This adapter fixes a small worm gear motor to the side of an upright post in a robot's door drive. Take the output shaft as datum, sizes in mm.

The gearbox face has a 13 boss round the shaft, 1 high, and four M4 threads, 6 deep: 35 above and 13 below the shaft, 15 to either side. The post is 20 wide, flush with the gearbox face, and its centre line runs 35 to one side of the shaft. Its slot takes M4 nuts at any height.

A pulley turns in front of the gearbox face: its hub, 23 across, starts 2.5 away and its flange, 36 across, 8.5 away. Whatever lies there must stay lower. With the door fully open, the arm that ties it to the belt comes down to 29 above the shaft and passes 5 in front of the gearbox face, over the upper gearbox thread next to the post. The deck is 29 below the shaft. The belt pulls the shaft upward with 50 N in all, 16 in front of the gearbox face, and the motor gives up to 0.8 N m. Indoor air, 2,000 a year.

The gearbox and the post share one face, so a flat plate across both is enough. I laser-cut it from 2 mm galvanised sheet. That leaves 0.5 mm to the pulley's hub. With low-headed screws it stands 4.2 mm proud, well under the flange and 0.8 mm clear of the door's arm. The arm would hit a cap head, which is 4 mm high and would stand 6 mm proud.

The plate is 64 mm high and 68 mm wide. It covers the post's full width on one side and all four gearbox threads on the other, and ends 21 mm below the shaft, 8 mm above the deck. A 14 mm hole clears the boss.

Two screws hold it to the post, 22 mm above and 12 mm below the shaft. The belt's 50 N acts 35 mm from the post and, with the motor's 0.8 N m, tries to turn the plate with 2.55 N m. Over the screws' 34 mm spacing that is 75 N each, plus half of the 50 N itself, which a tightened M4 holds by friction. The slot leaves the height free for setting the motor.

The part in build123d (millimetres):

```python
"""Motor plate. The origin lies on the shaft, in the gearbox face: x down, y away from the post, z toward the pulley."""

from build123d import *

CLEAR = {3: 3.4, 4: 4.5, 5: 5.5, 6: 6.6}
SHEET = 2  # thickness
POST_X = 95
DRIVE_X = 60
GEARBOX_SCREWS = [(u, v) for u in (-35, 13) for v in (-15, 15)]
MOTOR_PLATE_SCREWS = (-12, 22)


def holes(places, d):
    """Cuts round holes from the sketch in hand."""
    for at in places:
        add(Pos(*at) * Face(Wire.make_circle(d / 2)), mode=Mode.SUBTRACT)


with BuildPart() as plate:
    with BuildSketch():
        with Locations((-11, -11)):
            RectangleRounded(64, 68, 4)
        holes([(0, 0)], 14)
        holes(GEARBOX_SCREWS + [(-up, DRIVE_X - POST_X) for up in MOTOR_PLATE_SCREWS], CLEAR[4])
    extrude(amount=SHEET)

result = plate.part
```
